- Takes the drive from a motor's worm to the sun gear of a valve actuator, at 36 : 1. Heights are from the actuator's mounting face.
- Worm: nitrided steel, single start, right-handed, module 1.5, 17.8 mm pitch diameter. Its axis is at 75 mm, 36 mm from the sun's axis. It turns at about 91 rpm.
- Sun gear: 18 teeth of module 1.25, their tips turned down to 22 mm diameter above a shoulder at 68 mm. A circlip on the sun has its lower face at 82 mm.
- At full output the sun takes 31 N m, so the worm's thread pushes with 31.25 N m / 27.1 mm = 1.2 kN, either way.
- The worm must hold its load at rest.
- A fixed nylon floor lies below, top at 66 mm.
- Lubrication: grease, for life. Output: 3,000 a year.

A worm slides along its wheel's teeth all the time it drives. Against hard steel the wheel is therefore aluminium bronze, which does not seize as steel on steel can and is strong enough for 1.2 kN.

- **Teeth:** 36, throated to wrap round the worm so that they touch along lines. The wheel is 59 mm across and 57.2 mm at the bottom of the throat.
- **Width:** 14 mm, filling the space between the sun's shoulder and its circlip, with the worm's axis at mid-height.
- **Drive:** the bore is broached to fit the sun's own teeth, so no key is needed. On 18 flanks of 0.75 × 14 mm at 10.6 mm radius, 31 N m gives about 16 N/mm².

The blank is turned with its throat and broached. The worm teeth are then hobbed, with a hob of the worm's own pitch diameter and lead fed straight in. This gives the throated form directly and suits 3,000 a year; milling would have to trace 36 gaps, each only about 1.7 mm wide at the root in the middle plane.

CAD program (CadQuery, mm):

```python
"""Worm wheel."""

import cadquery as cq
from math import acos, asin, atan2, cos, degrees, hypot, pi, radians, sin, tan


def polar(r, angle):
    return r * cos(radians(angle)), r * sin(radians(angle))


WORM_M = 1.5
WORM_D = 17.8
WHEEL_N = 36
WHEEL_D = 59
WHEEL_W = 14
WORM_AT = (-36, 75)
PLANET_M = 1.25
SUN_N = 18
SUN_TOP = 89.7


def lead(module, worm_d):
    return pi * module / cos(asin(module / worm_d))


def teeth(module, count, backlash, tip=1, root=1.25):
    """Section of a 20 degree involute gear with its roots inside the base circle, with a tooth on +x."""
    r, pressure = module * count / 2, radians(20)
    base, low, high = r * cos(pressure), r - root * module, r + tip * module
    involute = lambda radius: tan(a := acos(min(base / radius, 1))) - a
    half = lambda radius: degrees(pi / 2 / count - backlash / 2 / r + involute(r) - involute(radius))
    flank = [base + (high - base) * (k / 4) ** 1.5 for k in range(5)]
    pitch = 360 / count
    section = cq.Workplane("XY").moveTo(*polar(low, -half(low)))
    for k in range(count):
        middle = k * pitch
        section = (
            section.lineTo(*polar(base, middle - half(base)))
            .spline([polar(f, middle - half(f)) for f in flank])
            .threePointArc(polar(high, middle), polar(high, middle + half(high)))
            .spline([polar(f, middle + half(f)) for f in reversed(flank)])
            .lineTo(*polar(low, middle + half(low)))
            .threePointArc(polar(low, middle + pitch / 2), polar(low, middle + pitch - half(low)))
        )
    return section.close()


def worm_centres(module, count, worm_d):
    return lead(module, worm_d) * count / 2 / pi + worm_d / 2


def tooth_gap(module, count, worm_d, h):
    """What the worm's thread sweeps out of its wheel, that far above the middle plane; there the thread acts as a rack."""
    centres, worm_r, advance, slope = worm_centres(module, count, worm_d), worm_d / 2, lead(module, worm_d) / 2 / pi, tan(radians(20))
    root, tip = [((worm_r + depth * module) ** 2 - h * h) ** 0.5 for depth in (1.25, 1)]

    def touch(u, way):
        r = hypot(u, h)
        rack = way * (pi * advance / 2 + 0.05 * module - (r - worm_r) * slope) + advance * atan2(h, u)
        contact = (u - worm_r) / (way * slope * u / r + advance * h / r ** 2)
        turn = (rack - contact) / (centres - worm_r)
        return polar(hypot(centres - u, contact), degrees(atan2(contact, centres - u) + turn))

    a, b = [[touch(tip + (worm_r - 1.7 * module - tip) * k / 5, way) for k in range(6)] for way in (-1, 1)]
    floor = [polar(centres - root, degrees(atan2(y, x))) for x, y in (b[0], a[0])]
    return (
        cq.Workplane("XY", origin=(0, 0, h))
        .spline(a)
        .lineTo(*b[-1])
        .spline(b[::-1])
        .lineTo(*floor[0])
        .lineTo(*floor[1])
        .close()
        .val()
    )


def throated_wheel(module, count, worm_d, outside, low, high):
    """Wraps round a single-start, right-handed worm in the plane z = 0, and so touches it along lines; a tooth is on +x."""
    gap = cq.Solid.makeLoft([tooth_gap(module, count, worm_d, (low - 0.2) * k / 3) for k in range(3, -4, -1)])
    gaps = cq.Workplane("XY").polarArray(0, 180 / count, 360, count).eachpoint(lambda loc: gap.moved(loc))
    return (
        cq.Workplane("XY", origin=(0, 0, low))
        .circle(outside / 2)
        .extrude(high - low)
        .cut(cq.Solid.makeTorus(worm_centres(module, count, worm_d), worm_d / 2 - module))
        .cut(gaps)
    )


def wheel_spline():
    """Fits the sun's teeth where their tips are turned down."""
    return teeth(PLANET_M, SUN_N, 0.04, tip=-0.18, root=0.8)


wheel = (
    throated_wheel(WORM_M, WHEEL_N, WORM_D, WHEEL_D, -WHEEL_W / 2, WHEEL_W / 2)
    .translate((0, 0, WORM_AT[1]))
    .cut(wheel_spline().extrude(SUN_TOP))
)

result = wheel
```
